Design the piece inside a silicone gripper finger that clamps the finger into its holder and lets the air in.

All heights count from the floor of the holder's pocket, on which the piece is drawn down. The pocket is 13.2 × 21.2 mm with 4.1 mm corners. At 14 mm it widens to a ledge, on which the finger's bead lies. The bead is 3 mm thick and should end up 2.5 mm thick. Its opening is 13.4 × 21.4 mm, and above it the finger has a hollow 16 × 24 mm and 3 mm high. The piece is pushed in through that opening by hand.

A hollow bolt comes up through the floor. It has an M10 × 1 thread up to 9.1 mm, then a 7.4 mm nose up to 18.6 mm. At 16.2 mm an O-ring of 1.5 mm cord sits on the nose, in a groove 5 mm in diameter. Air comes out of the nose at up to 100 kPa and must not leak down the thread. Make 4,000 a year.

The piece works like a button: a stem through the opening and a wider head behind it. Pulled down by the bolt, the stem stops on the floor, and the head's underside, 16.5 mm up, squeezes the bead to 2.5 mm.

I mill it from 6061 bar, since the stem is oblong and can't be turned. The stem is 13 × 21 mm, so the pocket keeps it from turning while the bolt is tightened. The head is 1.5 mm wider all round and 3 mm high, and fills the finger's hollow. A 1.5 mm chamfer brings its top down to the stem's size, which is smaller than the opening, so it starts by hand and then stretches the silicone.

From below, an M10 × 1 thread 11 mm deep takes the bolt's 9.1 mm. Beyond it the hole is reamed to 7.5 mm. That leaves the O-ring 1.25 mm, a squeeze of 0.25 mm, on a smooth wall above the thread. The bore runs out through the head as the air's way.

The thread's 9 mm core hole ends 13 mm up. The O-ring is 8 mm across, so the edge of a square step to 7.5 mm would cut it as the bolt is screwed in, and air could leak down the thread. The bore's mouth therefore has a smooth lead-in from 8.4 to 7.5 mm, at 20° to the axis. That is 1.2 mm long and ends 14.2 mm up, below the O-ring's seat.

The part in build123d (millimetres):

```python
"""Finger plug."""

from dataclasses import dataclass
from functools import cache
from build123d import *

PITCH = {2: 0.4, 2.5: 0.45, 3: 0.5, 4: 0.7, 5: 0.8, 6: 1, 8: 1.25, 10: 1.5}
EDGE = 0.5
HOLDER_SIZE = (22, 30, 23)
HOLDER_FLOOR, STEM_SIZE, STEM_R, PLUG_LIP, PLUG_HEAD = 2, (13, 21), 4, 1.5, 3
NECK_H = 7.5
BEAD_H = 3
NOSE_BORE = 7.5
NOSE_LEAD = (8.4, 1.24)  # the lead-in's mouth, wider than the O-ring, and its length: 20 degrees to the axis
DOWN = (Align.CENTER, Align.CENTER, Align.MAX)
UP = (Align.CENTER, Align.CENTER, Align.MIN)
FLIP = Rot(180, 0, 0)


@dataclass
class Holes:
    """Like holes. Each place lies on the face, with its z pointing out of the metal."""
    name: str
    places: list
    d: float
    depth: float
    through: bool = True
    thread: float = 0
    pitch: float = 0
    reamed: bool = False
    full: float = 0  # depth of a blind thread or reamed seat
    sink: float = 0
    counterbore: tuple = None


def tapped(name, places, m, depth, through=True, pitch=0):
    pitch = pitch or PITCH[m]
    core = round(m - pitch, 2 if m < 3 else 1)
    return Holes(name, places, core, depth if through else depth + 2 * pitch, through, m, pitch, full=depth)


def reamed(name, places, d, depth, through=True):
    return Holes(name, places, d, depth if through else depth + 1, through, reamed=True, full=depth)


def drill(*patterns):
    """Cuts holes in the piece that is being built."""
    over = 0.1
    for h in patterns:
        with Locations(*[place * Pos(0, 0, over) for place in h.places]):
            if h.full and not h.through:
                Cylinder((h.d - 0.2 * h.reamed) / 2, h.depth + over, align=DOWN, mode=Mode.SUBTRACT)
            Cylinder((h.thread or h.d) / 2, (h.full or h.depth) + over, align=DOWN, mode=Mode.SUBTRACT)
            if h.sink:
                Cone(h.d / 2 - over, h.sink / 2 + over, (h.sink - h.d) / 2 + 2 * over, align=DOWN, mode=Mode.SUBTRACT)
            if h.counterbore:
                Cylinder(h.counterbore[0] / 2, h.counterbore[1] + over, align=DOWN, mode=Mode.SUBTRACT)


PLUG_SHOULDER = HOLDER_SIZE[2] - NECK_H + BEAD_H
PLUG_END = PLUG_SHOULDER + PLUG_HEAD


def stem_outline(grow=0):
    """The stem of a finger's plug, or, grown, what lies round it."""
    with BuildSketch(mode=Mode.PRIVATE) as outline:
        RectangleRounded(STEM_SIZE[0] + 2 * grow, STEM_SIZE[1] + 2 * grow, STEM_R + grow)
    return outline.sketch


def finger_plug_holes():
    foot = [Pos(0, 0, HOLDER_FLOOR) * FLIP]
    return [tapped("hollow bolt", foot, 10, 11, through=False, pitch=1), reamed("air way", foot, NOSE_BORE, PLUG_END - HOLDER_FLOOR)]


@cache
def make_finger_plug():
    """Buttoned into a finger's neck. The hollow bolt draws it onto the holder's floor, and its head then clamps and seals the neck's bead. z = 0 lies 2 mm below that floor"""
    with BuildPart() as plug:
        extrude(Pos(0, 0, HOLDER_FLOOR) * stem_outline(), PLUG_SHOULDER - HOLDER_FLOOR)
        extrude(Pos(0, 0, PLUG_SHOULDER) * stem_outline(PLUG_LIP), PLUG_HEAD)
        chamfer(plug.edges().group_by(Axis.Z)[0], EDGE)
        chamfer(plug.edges().group_by(Axis.Z)[-1], PLUG_LIP)
        drill(*finger_plug_holes())
        with Locations((0, 0, HOLDER_FLOOR + finger_plug_holes()[0].depth)):  # lead-in for the O-ring; the cone's upper half lies within the bore
            Cone(NOSE_LEAD[0] / 2, NOSE_BORE - NOSE_LEAD[0] / 2, 2 * NOSE_LEAD[1], align=UP, mode=Mode.SUBTRACT)
    return plug.part


result = make_finger_plug()
```
